We need 2,000 loose covers a year for a laboratory crucible that is fired at up to 1100 °C and opened hot, in room air, over samples that must pick up no metal. Measured from the crucible's rim plane, the wall below is upright for 20 mm, 40 mm outside (give or take 0.6) and 36 mm inside, with its top edges rounded at 0.8 mm; there is room for 50 mm across and 20 mm above. The cover must stay on when pushed sideways, come free within 8 mm of straight lift, let gas out below 100 Pa, and be lifted by a hook or closed tongs 4 mm across at the tip.

Gas has to raise this cover, so its weight is limited: 100 Pa over a 36 mm mouth is 0.10 N, or about 10 g. In clear fused quartz, which takes the heat and the hot opening and adds no metal, a 2 mm top with a 1.5 mm skirt comes to 8.8 g and vents at about 85 Pa.

The skirt hangs outside the rim, 5 mm deep, with a 42 mm bore. If the bore runs 1.5% small, 41.4 mm still passes a 40.6 mm rim. The inside corner is only 1 mm in radius, which keeps the seat flat out to 40 mm.

It is made on a glass lathe from 45 mm tube, closed flat with a 3 mm shoulder. A ring of 2 mm rod with a 5 mm hole takes the 4 mm tip. It is fused to a foot that flares to 7 mm, with a 0.6 mm blend, because a knock on the ring would break a sharp joint first. The piece is annealed after welding.

CAD program (build123d, mm):

```python
"""Lid. Cap and ring, fused into one. Origin in the middle of the seat, which rests on the rim."""

from math import acos, degrees
from build123d import *

LID_D = 45
LID_H = 7
LID_TOP = 2  # thickness over the seat
SKIRT_WALL = 1.5
SHOULDER_R = 3
SEAT_R = 1  # under one wall, so that the seat stays flat past the rim
LIP_R = 0.7  # fire-polished edge of the skirt
FOOT_D = 7  # the pip that sweeps up from the lid to carry the ring
FOOT_H = 1.5
FOOT_R = 3
RING_D = 9
ROD_D = 2
NECK_R = 0.6  # the waist where ring and foot flow into one
LID_BORE = LID_D - 2 * SKIRT_WALL
SKIRT_DEPTH = LID_H - LID_TOP
FOOT_ANGLE = degrees(acos(1 - FOOT_H / FOOT_R))
FOOT_Z = LID_TOP + FOOT_H
BEND_R = (RING_D - ROD_D) / 2
RING_Z = FOOT_Z + BEND_R

with BuildPart() as lid:
    # Cap
    with BuildSketch(Plane.XY.offset(-SKIRT_DEPTH)):
        Circle(LID_D / 2)
    extrude(amount=LID_H)
    fillet(lid.edges().group_by(Axis.Z)[-1], SHOULDER_R)
    # Seat and skirt
    with BuildSketch():
        Circle(LID_BORE / 2)
    extrude(amount=-SKIRT_DEPTH, mode=Mode.SUBTRACT)
    fillet(lid.edges(Select.LAST).group_by(Axis.Z)[-1], SEAT_R)
    fillet(lid.edges().group_by(Axis.Z)[0], LIP_R)
    # Foot
    with BuildSketch(Plane.XZ):
        with BuildLine():
            flare = JernArc((FOOT_D / 2, LID_TOP), (-1, 0), FOOT_R, -FOOT_ANGLE)
            Polyline(flare @ 1, (0, FOOT_Z), (0, LID_TOP), flare @ 0)
        make_face()
    revolve(axis=Axis.Z)
    # Ring
    with BuildSketch(Plane.YZ):
        with Locations((0, RING_Z + BEND_R)):
            Circle(ROD_D / 2)
    revolve(axis=Axis((0, 0, RING_Z), (0, 1, 0)))
    # Neck
    fillet(lid.edges(Select.NEW), NECK_R)

result = lid.part
```
